A six-place filter turret hangs under a steel bridge in a microscope and is turned by a finger on its rim. This part is its pivot. Heights are from the bridge's underside, z = 0, downwards negative.

- Turret: 12.00 mm bore, from z = -0.05 to -8, about 6 N with its filters.
- Bridge: 4 mm thick, with a countersunk hole for an M4 x 10 screw from above.
- The turret must turn freely without visible rocking, and must not be clamped when the screw is tight.
- The filter holders' inner faces lie 25 mm from the axis.
- It must be possible to hold the part from below during tightening.
- Dry, close to optics: no flaking coating. 400 a year.

The pivot has to clamp hard to the bridge and yet leave the turret loose. So the plain part is 8 mm long against the turret's 7.95 mm: the screw pulls the stud onto the bridge, and 0.05 mm of float remains.

I turn it from 303 stainless, which needs no coating near the glass. The shank is 11.94 mm, 0.06 mm under the bore. A 22 mm head, 4 mm thick, carries the turret from below on a ring 5 mm wide, which steadies it, and stays 14 mm clear of the filter holders.

The M4 thread is 7 mm deep and the screw enters it by 6 mm. Across the head's underside I mill a slot 2.2 mm wide and 1.5 mm deep for a screwdriver. The drilled hole ends above it, so the slot's floor stays closed.

The model, in FreeCAD:

```python
"""Turret stud."""

import FreeCAD as App
import Part
from FreeCAD import Vector

COARSE = {4: 0.7}

# outer corners are chamfered
body = Part.makeCylinder(22 / 2, 4, Vector(0, 0, -12))
body = body.fuse(Part.makeCylinder(11.94 / 2, 8, Vector(0, 0, -8))).removeSplitter()
corners = [
    e for e in body.Edges
    if isinstance(e.Curve, Part.Circle)
    and (e.Curve.Radius > 10 or e.CenterOfMass.z > -0.01)
]
body = body.makeChamfer(0.3, corners)

# a tap's pilot goes three pitches further
d, depth = 4, 7
pitch = COARSE[d]
tapped = Part.makeCylinder(d / 2, depth, Vector(0, 0, 0), Vector(0, 0, -1))
pilot = Part.makeCylinder((d - pitch) / 2, depth + 3 * pitch, Vector(0, 0, 0), Vector(0, 0, -1))
body = body.cut(tapped).cut(pilot)

pocket = Part.makeBox(26, 2.2, 1.5, Vector(-13, -1.1, -12))
body = body.cut(pocket)

result = body.removeSplitter()
Part.show(result)
```
